This chain wheel turns the steering bogie. It is driven by a 12B-1 chain (19.05 mm pitch, 11.7 mm between inner plates) from a 13-tooth pinion, 168 N m continuous, and the bogie needs about 400 N m. A limiter caps the torque on the bogie at 780 N m.

It bolts to a turned hub: a 165 mm body rises from a flange 204 mm across, and the chain's mid-plane lies 5 mm above the flange's upper face. The flange can be tapped for M8 anywhere between body and rim. A bearing ring starts 28 mm above the flange. The wheel only swings 60 degrees either way, at 12 degrees a second, greased and indoors. Twenty a year.

At 2 rpm and part of a turn, hardened or hobbed teeth would be wasted, so this is a plate wheel with laser-cut teeth in S355.

38 teeth give 168 x 38 / 13 x 0.97 = 476 N m, enough over 400. The pitch diameter is 231 mm, so the chain's inner plates pass about 5 mm outside the hub's flange. At the limiter's 780 N m the chain pulls 6.8 kN, under a quarter of its 28.9 kN breaking load.

The plate is 10 mm thick: lying on the flange, its middle is then exactly in the chain's plane, and it fits between the chain's plates. Square-edged teeth would leave the chain only 0.85 mm of play on each side, and its slack run can sag by more than that and catch on the tips. So the teeth have a bevel on both faces, 2 mm deep at the tips and running out 4 mm further in, turned or ground after the laser cutting. That makes the play 2.85 mm at the tips, about what a stock 12B wheel gives, and the bevel ends just outside the pitch circle, so the rollers still bear on the full 10 mm. A 165.3 mm bore centres it on the hub body. Twelve M8 screws on a 186 mm circle share the load at 0.7 kN each, and their heads stay 10 mm below the bearing ring.

The model, in CadQuery:

```python
"""Steering sprocket."""

import math
import cadquery as cq

PITCH = 19.05
ROLLER_D = 12.07
STEER_TEETH = 38


def pitch_radius(teeth):
    return PITCH / 2 / math.sin(math.pi / teeth)


HUB_BODY = 165
STEER_SPROCKET_T, STEER_SPROCKET_CIRCLE = 10, 186
TOOTH_BEVEL = (2, 4)  # on both faces: depth at the tips, and how far in it runs; leads a sagging chain onto the teeth
SLEW_N = 12
CLEAR = {4: 4.5, 5: 5.5, 6: 6.6, 8: 9, 10: 11, 12: 13.5, 16: 17.5}  # ISO 273 clearance holes


def circle_of(diameter, count, first=0):
    return [polar(diameter / 2, first + 360 * k / count) for k in range(count)]


def polar(radius, angle):
    return radius * math.cos(math.radians(angle)), radius * math.sin(math.radians(angle))


STEER_SPROCKET_SCREWS = circle_of(STEER_SPROCKET_CIRCLE, SLEW_N, 180 / SLEW_N)


def tip_radius(teeth):
    return pitch_radius(teeth) + 0.22 * PITCH


def tooth_gaps(teeth, thickness):
    """ISO 606 tooth gaps, one of them on +x."""
    seat, flank, half = 0.505 * ROLLER_D + 0.05, 0.12 * ROLLER_D * (teeth + 2), math.radians(65 - 45 / teeth)
    pitch, out = pitch_radius(teeth), tip_radius(teeth) + 0.3
    way = cq.Vector(-math.cos(half), math.sin(half))
    start, centre = cq.Vector(pitch, 0) + way * seat, cq.Vector(pitch, 0) + way * (seat + flank)
    turn = math.acos((centre.Length ** 2 + out ** 2 - flank ** 2) / (2 * centre.Length * out))
    tip = cq.Vector(*polar(out, math.degrees(math.atan2(centre.y, centre.x) - turn)))
    mid = centre + (start + tip - centre * 2).normalized() * flank
    gap = (
        cq.Workplane("XY")
        .moveTo(out + 1, tip.y)
        .lineTo(tip.x, tip.y)
        .threePointArc((mid.x, mid.y), (start.x, start.y))
        .threePointArc((pitch - seat, 0), (start.x, -start.y))
        .threePointArc((mid.x, -mid.y), (tip.x, -tip.y))
        .lineTo(out + 1, -tip.y)
        .close()
        .extrude(thickness)
        .val()
    )
    return cq.Workplane("XY").polarArray(0, 0, 360, teeth).eachpoint(lambda loc: gap.moved(loc))


def make_steering_sprocket():
    tip, t, (deep, run) = tip_radius(STEER_TEETH), STEER_SPROCKET_T, TOOTH_BEVEL
    return (
        cq.Workplane("XZ")
        .polyline([(0, 0), (tip - run, 0), (tip, deep), (tip, t - deep), (tip - run, t), (0, t)])
        .close()
        .revolve(360, (0, 0, 0), (0, 1, 0))
        .cut(tooth_gaps(STEER_TEETH, t))
        .faces(">Z")
        .workplane(origin=(0, 0, 0))
        .hole(HUB_BODY + 0.3)
        .pushPoints(STEER_SPROCKET_SCREWS)
        .hole(CLEAR[8])
    )


result = make_steering_sprocket()
```
